Your part joins a drone's leg to its landing skid. Datum: the skid's axis, where the leg's axis meets it at a right angle.

The skid is a carbon tube of 16 mm outside and 1 mm wall that passes through. The leg is a carbon tube of 20 mm outside and 1.5 mm wall, and its square end stands 11 mm above the datum. Six millimetres above that end it has a 2.6 mm cross-hole at right angles to the skid, which must fix the skid's direction. The leg must come off for repair; the skid may stay for good.

In a hard landing each leg takes 141 N. If one end of the skid touches first, this acts 114 mm from the leg and bends the joint with 16 N m. The ground is 15 mm below the datum. Wet grass, grit and salt. 300 a year, two per drone.

Carbon tubes dislike point loads, so the joint has to grip them over length. I mill it from 6061-T6 and anodise it against salt.

The skid is bonded into a 16.1 mm bore, 36 mm long. The leg stands in a 20.05 mm bore from its end up to 42 mm, so 31 mm is held. The 16 N m acts there as a couple over about 21 mm, near 775 N, or 2.5 MPa on the tube.

To release the leg, the upper part is slit 22 mm deep and closed by two M3 screws, one on each side of the tube, so that it closes evenly. The ears are hollowed below the screws to save weight. An M2.5 screw enters the leg's cross-hole at 17 mm and sets the skid fore and aft.

Walls are about 2.5 mm round both tubes. The underside is round with a 10.5 mm radius and stays 4.5 mm off the ground. Both bores have a 0.5 mm lead-in.

The model, in FreeCAD:

```python
"""Tee. z along the leg from the skid's axis."""

import math

import FreeCAD as App
import Part
from FreeCAD import Vector

CLEAR = {2: 2.4, 2.5: 2.9, 3: 3.4, 4: 4.5}
GLUE_GAP = 0.1  # play in bonded seats
LEAD_IN = 0.5  # chamfer of tube seats
TUBE_PLAY = 0.05
SLIT = 1.6
LEG_D = 20  # carbon tube 20 x 17
SKID_D = 16  # carbon tube 16 x 14
LEG_FOOT = 11
SPOT_FACE = 6
LEG_SCREW_Z, LEG_SCREW_R = (17, 12), 12.1  # height of the cross screw (the 12 is for the leg's upper end, and unused here), and its seat's distance from the leg's axis
TEE_D = 25
TEE_H = 42
TEE_W = 21
TEE_L = 36
TEE_SHOULDER = 10
TEE_EAR = (10, 9)  # width, height
TEE_PINCH_Y = 14.8
TEE_SLIT = 22

X, Y, Z = Vector(1, 0, 0), Vector(0, 1, 0), Vector(0, 0, 1)


def round_bottomed(width, length, z0, z1):
    """A bar along y with upright sides from z0 to z1 and a half round below z0."""
    r, y = width / 2, -length / 2
    arc = Part.Arc(Vector(-r, y, z0), Vector(0, y, z0 - r), Vector(r, y, z0)).toShape()
    sides = Part.makePolygon([Vector(r, y, z0), Vector(r, y, z1), Vector(-r, y, z1), Vector(-r, y, z0)])
    return Part.Face(Part.Wire([arc] + sides.Edges)).extrude(Y * length)


def lead_in(mouth, outward, diameter, width=LEAD_IN):
    """The cone that chamfers a bore's mouth; the bore opens toward the outward side."""
    return Part.makeCone(diameter / 2 + width, diameter / 2 - width, 2 * width, mouth, outward * -1)


def eared(diameter, x0, x1, y0, y1, z, height):
    """A round boss with ears or an arm blended into it."""
    boss = Part.makeCylinder(diameter / 2, height, Vector(0, 0, z))
    boss = boss.fuse(Part.makeBox(x1 - x0, y1 - y0, height, Vector(x0, y0, z))).removeSplitter()
    corners = []
    for e in boss.Edges:
        c = e.CenterOfMass
        if abs(math.hypot(c.x, c.y) - diameter / 2) < 0.01 and min(abs(c.x), abs(c.y)) > 1:
            corners.append(e)
    return boss.makeFillet(3.3, corners)


ear_w, ear_h = TEE_EAR
pinch = [(s * TEE_PINCH_Y, TEE_H - ear_h / 2) for s in (1, -1)]

tee = round_bottomed(TEE_W, TEE_L, 0, TEE_SHOULDER)
tee = tee.fuse(eared(TEE_D, -ear_w / 2, ear_w / 2, -TEE_L / 2, TEE_L / 2, TEE_SHOULDER, TEE_H - TEE_SHOULDER)).removeSplitter()

# hollows under the ears
hollow = Part.makeBox(
    2 * ear_w,
    TEE_L - TEE_PINCH_Y + 0.5,
    TEE_H - ear_h - TEE_SHOULDER - 1,
    Vector(-ear_w, TEE_PINCH_Y - 0.5, TEE_SHOULDER + 1),
)
hollow = hollow.makeFillet(3.3, [e for e in hollow.Edges if abs(e.CenterOfMass.x) < 0.01 and e.BoundBox.XLength > ear_w
                                 and e.BoundBox.YLength < 0.01 and e.BoundBox.ZLength < 0.01])
tee = tee.cut(hollow)
tee = tee.cut(hollow.mirror(Vector(0, 0, 0), Y))

for y, z in pinch:
    tee = tee.cut(Part.makeCylinder(SPOT_FACE / 2, 5, Vector(ear_w / 2, y, z), X))
tee = tee.cut(Part.makeCylinder((SKID_D + GLUE_GAP) / 2, 2 * TEE_L, Vector(0, -TEE_L, 0), Y))
tee = tee.cut(Part.makeCylinder((LEG_D + TUBE_PLAY) / 2, TEE_H, Vector(0, 0, LEG_FOOT)))
tee = tee.cut(lead_in(Vector(0, 0, TEE_H), Z, LEG_D + TUBE_PLAY))
tee = tee.cut(lead_in(Vector(0, -TEE_L / 2, 0), Y * -1, SKID_D + GLUE_GAP))
tee = tee.cut(round_bottomed(SLIT, 2 * TEE_L, TEE_H - TEE_SLIT + SLIT / 2, TEE_H + TEE_SLIT))
for y, z in pinch:
    tee = tee.cut(Part.makeCylinder(CLEAR[3] / 2, ear_w / 2, Vector(0, y, z), X))
    tee = tee.cut(Part.makeCylinder(3 / 2, ear_w / 2, Vector(0, y, z), X * -1))  # M3
tee = tee.cut(Part.makeCylinder(SPOT_FACE / 2, 5, Vector(LEG_SCREW_R, 0, LEG_SCREW_Z[0]), X))
tee = tee.cut(Part.makeCylinder(2.5 / 2, TEE_D, Vector(0, 0, LEG_SCREW_Z[0]), X))  # M2.5

result = tee.removeSplitter()
Part.show(result)
```
